All seven cable terminals of a transformer sit in a row on one insulating support behind the front cover.

Positions are from the middle of the row, heights from its centre line:
1. Two earthed steel arms, 30 mm wide, hold it from behind at ±360 mm, each with M8 bolts 12 mm above and below the line.
2. Terminals lie on the front at -300, -200, -100, 0, 100, 200 and 300 mm, with the same pairs of M8 bolts. They are up to 50 mm wide and carry up to 480 V.
3. A fitter may push one cable with 200 N. The lugs hang below the support, and the middle one holds its cable 110 mm below the line. The support should then bend less than 5 mm, as the cover is only 26 mm from the lugs. Tightening a lug puts 40 N m on its terminal.
4. Room: 29 mm above and below the line, 30 mm forward of the arms, ±380 mm sideways.
5. Warm air from the windings; 1,500 a year.

Stiffness decides the section. Between the arms the span is 720 mm. A bar 50 mm high and 25 mm thick bends 2.4 mm under 200 N at the middle, taking 10 GPa for the laminate. At half the thickness it would bend eight times as far, 19 mm, and bring a lug close to the cover. The push comes 110 mm below the line, so it also twists the bar: 11 N m towards each arm, over 360 mm, turns the 25 mm bar by 0.0074 rad, taking 3 GPa in shear, and moves the lug another 0.8 mm. That makes 3.2 mm, within the 5 mm. Stress is low: 36,000 N mm over 3,333 mm³ at the bolt holes is 11 MPa.

GPO-3 glass-polyester laminate insulates, resists tracking and keeps its strength in warm air. A constant section lets me saw it to 750 mm from stock and drill it, which needs no mould at this volume.

There are 18 holes of 9 mm, two at each arm and terminal. The pairs, 24 mm apart, stop a terminal from turning: 40 N m becomes 1.7 kN on each bolt, or about 8 MPa on the hole wall. The nearest terminal edge stays 20 mm clear of an arm, measured along the bar.

CAD program (build123d, mm):

```python
"""Terminal bar."""

from build123d import *

CLEAR = {6: 7.5, 8: 9, 10: 11, 12: 13.5}  # hole for each thread
LEG_PITCH = 200
LEG_XS = (-LEG_PITCH, 0, LEG_PITCH)
ARM_X = 360
BAR_L = 750
BAR_H = 50
BAR_T = 25
BAR_ROWS = (12, -12)  # two bolts hold each terminal against the torque of its lug's screw
X_XS, H_OFFSET, X0_X = LEG_XS, -LEG_PITCH / 2, 1.5 * LEG_PITCH  # so far apart that no lug can turn into its neighbour
H_XS = [x + H_OFFSET for x in LEG_XS]
BAR_HOLES = [(x, y) for x in sorted([-ARM_X, ARM_X, X0_X, *X_XS, *H_XS]) for y in BAR_ROWS]
length = BAR_L
width = BAR_H
t = BAR_T
d = CLEAR[8]
holes = BAR_HOLES

with BuildPart() as piece:
    with BuildSketch():
        Rectangle(length, width)
        if holes:
            with Locations(*holes):
                Circle(d / 2, mode=Mode.SUBTRACT)
    extrude(amount=t)

result = piece.part
```
